Background: the barrel of a small air cylinder, in which a greased piston runs at up to 750 mm/s.

Requirements:
- It spans two end covers whose seats, 22 mm across, lie 232 mm apart.
- Each cover enters it with a 19.94 mm spigot, 7 mm long. From the seat, the spigot has a rounded groove centred at 2.2 mm, 0.6 mm deep and 2.5 mm wide, then an O-ring centred at 5 mm that stands at 20.6 mm before fitting.
- The joint to each cover is permanent and holds 1.2 kN, when the piston strikes its rear stop.
- The piston seal needs a smooth 20 mm H9 bore.
- Magnetic switches are strapped round the outside and must sense a magnet in the piston. Their straps suit 20 to 25 mm.
- Pressure is 10 bar, with a 15 bar proof test.
- Damp air and wiping must not mark it.
- 20,000 a year, at low cost.

Switches that read a magnet through the wall rule out carbon steel, and the damp favours stainless, so the tube is 304. Precision-drawn cylinder tube comes with the H9 bore finished, which saves honing. It is sawn, faced and polished outside.

At 21.3 mm outside the wall is 0.65 mm. Hoop stress at proof pressure is 1.5 x 20 / (2 x 0.65) = 23 MPa, and the wall is still thin enough to roll into the covers' grooves. The rolled groove follows the spigot's, 2.2 mm from each end, with no bend tighter inside than the wall's own thickness.

Each mouth opens to 20.8 mm over 0.7 mm, at about 30 degrees. That lets the 20.6 mm O-ring enter without being cut, and the lead-in ends just before the rolled groove begins.

The part in FreeCAD (millimetres):

```python
"""Tube."""

from math import cos, radians, sin

import FreeCAD as App
import Part
from FreeCAD import Vector

BORE = 20
STROKE = 200
TRAVEL = STROKE + 0.5  # bumper to bumper: 200 +1.4/0 whatever the tolerances
SPIGOT_L = 7
BUMPER_PROUD = 1.25  # 0.27 J at 10 bar presses 95 Shore A urethane in by about 1
PISTON_L = 15
TUBE_L = TRAVEL + PISTON_L + 2 * (SPIGOT_L + BUMPER_PROUD)
TUBE_D = 21.3  # precision-drawn cylinder tube, its bore H9 and Ra 0.4 as sold
TUBE_WALL = (TUBE_D - BORE) / 2
TUBE_LEAD = 0.4  # a mouth of 20.8 for the fitted O-ring's 20.6
TUBE_LEAD_L = 0.7  # 30 degrees
ROLL_AT = 2.2  # the groove's middle, from the tube's end
ROLLER_R = TUBE_WALL  # 304 bends no tighter than its thickness
ROLL_EDGE_R = TUBE_WALL  # the spigot's rounded groove edges
ROLL_FLANK = 48  # degrees


def line(start, end):
    """A straight edge between two (radius, z) points."""
    return Part.LineSegment(Vector(start[0], 0, start[1]), Vector(end[0], 0, end[1])).toShape()


def arc(start, middle, end):
    """An arc through three (radius, z) points."""
    return Part.Arc(*[Vector(r, 0, z) for r, z in (start, middle, end)]).toShape()


def roll_points(r, z, root_r, edge_r):
    """Where the three arcs of a rolled groove meet: edge, flank, flank, edge."""
    flank = radians(ROLL_FLANK)
    half, root_half, drop = (root_r + edge_r) * sin(flank), root_r * sin(flank), edge_r * (1 - cos(flank))
    return (r, z - half), (r - drop, z - root_half), (r - drop, z + root_half), (r, z + half)


def rolled_side(r, z_start, z_end, root_r, edge_r):
    """One side of the tube's wall at radius r, with a rolled groove near each end."""
    flank = radians(ROLL_FLANK)
    edge_drop = edge_r * (1 - cos(flank / 2))
    edge_rise = edge_r * sin(flank / 2)
    depth = (root_r + edge_r) * (1 - cos(flank))
    edges = []
    start = (r, z_start)
    for z in (ROLL_AT, TUBE_L - ROLL_AT):
        a, b, c, d = roll_points(r, z, root_r, edge_r)
        edges += [
            line(start, a),
            arc(a, (r - edge_drop, a[1] + edge_rise), b),
            arc(b, (r - depth, z), c),
            arc(c, (r - edge_drop, d[1] - edge_rise), d),
        ]
        start = d
    edges.append(line(start, (r, z_end)))
    return edges


inner, outer = BORE / 2, TUBE_D / 2

# the rolled wall, with a lead-in for the seals at each end
edges = rolled_side(outer, 0, TUBE_L, ROLLER_R, ROLL_EDGE_R + TUBE_WALL)
edges += rolled_side(inner, TUBE_LEAD_L, TUBE_L - TUBE_LEAD_L, ROLLER_R + TUBE_WALL, ROLL_EDGE_R)
edges += [
    line((outer, 0), (inner + TUBE_LEAD, 0)),
    line((inner + TUBE_LEAD, 0), (inner, TUBE_LEAD_L)),
    line((outer, TUBE_L), (inner + TUBE_LEAD, TUBE_L)),
    line((inner + TUBE_LEAD, TUBE_L), (inner, TUBE_L - TUBE_LEAD_L)),
]
section = Part.Face(Part.Wire(Part.sortEdges(edges)[0]))

result = section.revolve(Vector(0, 0, 0), Vector(0, 0, 1), 360)
Part.show(result)
```
